Twenty-eight of these sheets make the 10 mm iron core of a small outer-rotor motor, 56,000 a year. The core is glued on a boss of 19.95 mm diameter with one flat 9.35 mm off the axis, and 28 magnets turn round it with their inner faces on a 43.55 mm circle, which gives 336 Hz in the iron at rated speed and 538 Hz at most. It holds 24 coils, one to a tooth, each of 16 turns of 0.5 mm wire wound in place through the slots' mouths. Before winding, the bonded core gets a 0.15 mm epoxy coat on the slots' walls and the core's ends, which keeps the wire off the iron.

At 56,000 a year a progressive die pays for itself, and it repeats the outline on every sheet. I choose M270-35A, 0.35 mm thick, because thin sheet keeps eddy losses low at 336 to 538 Hz; a phosphate coat insulates each sheet from the next.

The outside is 43 mm, leaving 0.275 mm to the magnets. The 24 teeth are 1.8 mm wide with parallel sides, so the flux density stays even along them and the coils lie flat. The slots are 8.2 mm deep. Their mouths are 1.3 mm wide, or 1 mm inside the epoxy coat, which lets the 0.5 mm wire in and still leaves broad pole faces, with tips 1 mm thick.

A tooth's flux splits to both sides, so the yoke needs about 0.9 mm; it has 2.3 mm. The bore is 20 mm with a flat at 9.4 mm, which leaves room for glue and lines up all the teeth.

The part in build123d (millimetres):

```python
"""Stator lamination."""

from math import cos, radians, sin
from build123d import *

BOSS_D = 20
BOSS_FLAT = 9.4
STATOR_D, SLOTS = 43, 24
SHEET_T = 0.35
YOKE_D, SHOE_D, TOOTH_W, SLOT_OPENING = 24.6, 41, 1.8, 1.3


def polar(r, angle):
    return r * cos(radians(angle)), r * sin(radians(angle))


def slot_outline(coat=0):
    """One of the stator's slots, about +X, open to the air gap; bare, or inside its coat."""
    half = 180 / SLOTS
    with BuildSketch() as slot:
        Polygon((0, 0), polar(STATOR_D, -half), polar(STATOR_D, half), align=None)
        Circle(SHOE_D / 2 - coat, mode=Mode.INTERSECT)
        Circle(YOKE_D / 2 + coat, mode=Mode.SUBTRACT)
        with Locations(Rot(0, 0, half), Rot(0, 0, -half)):
            Rectangle(2 * STATOR_D, TOOTH_W + 2 * coat, mode=Mode.SUBTRACT)
        with Locations((STATOR_D / 2 - 0.5, 0)):
            Rectangle(2, SLOT_OPENING - 2 * coat)
    return slot.sketch


def stator_outline(bore, d, coat=0):
    with BuildSketch() as outline:
        Circle(d / 2)
        Circle(bore / 2, mode=Mode.SUBTRACT)
        with PolarLocations(0, SLOTS, 180 / SLOTS):
            add(slot_outline(coat), mode=Mode.SUBTRACT)
    return outline.sketch


with BuildPart() as lamination:
    with BuildSketch():
        add(stator_outline(BOSS_D, STATOR_D))
        with Locations((BOSS_FLAT, 0)):
            Rectangle(1, BOSS_D / 2, align=(Align.MIN, Align.CENTER))
    extrude(amount=SHEET_T)

result = lamination.part
```
